Every pivot pin in a wooden claw kit is locked from behind by a small push-on part, twelve to a kit and 240,000 a year. The pin's tail is 2.29 to 2.33 mm thick and 10 mm long, of which the first 3 mm are in the wood. Three grooves, 0.4 mm wide and 0.1 mm deep, lie 0.85, 1.75 and 2.65 mm behind the wood's face. The part bears on wooden arms 8 mm wide. At the tightest place its axis passes about 12 mm from the frame's edge. It shares up to 25 N of pull along the pin with the press fit in the wood. Pupils push it on by hand, and it should be easy to spot on the table and in the finished claw.

Pushing on by hand and then staying put asks for a tough plastic that stretches. HDPE does, and 240,000 a year easily carry a small injection mould. Orange makes the rings easy to find.

The bore is 2.2 mm, about 0.1 mm under the pin, which stretches it by some 4.5%. Held to ±0.035 mm, even the loosest ring is 0.055 mm tight. With time the plastic creeps into the pin's grooves. I estimate a hold of about 33 N, and about 20 N for the loosest, with the wood's own grip on top; this is still to be tested.

At 3.5 mm long it covers all three grooves. The 6.5 mm diameter stays within the 8 mm arms and well clear of the frame.

The outside tapers by 1.5° from the wide face, where the mould parts, so the ring releases cleanly. Both ends of the bore are chamfered by 0.3 mm to lead the pin in.

CAD program (FreeCAD, mm):

```python
"""Ring. Push-on ring; its wider face, on z = 0, goes toward the wood."""

from math import radians, tan

import FreeCAD as App
import Part
from FreeCAD import Vector

TAIL_D = 2.3
RING_D = 6.5
RING_H = 3.5
RING_BORE = TAIL_D - 0.1
RING_LEAD = 0.3
RING_EDGE_R = 0.3
RING_DRAFT = 1.5


def circles(shape, radius):
    return [e for e in shape.Edges
            if isinstance(e.Curve, Part.Circle) and abs(e.Curve.Radius - radius) < 1e-5]


top_r = RING_D / 2 - RING_H * tan(radians(RING_DRAFT))
ring = Part.makeCone(RING_D / 2, top_r, RING_H)
ring = ring.cut(Part.makeCylinder(RING_BORE / 2, RING_H + 2, Vector(0, 0, -1)))
ring = ring.makeFillet(RING_EDGE_R, circles(ring, top_r))
ring = ring.makeChamfer(RING_LEAD, circles(ring, RING_BORE / 2))

result = ring
Part.show(result)
```
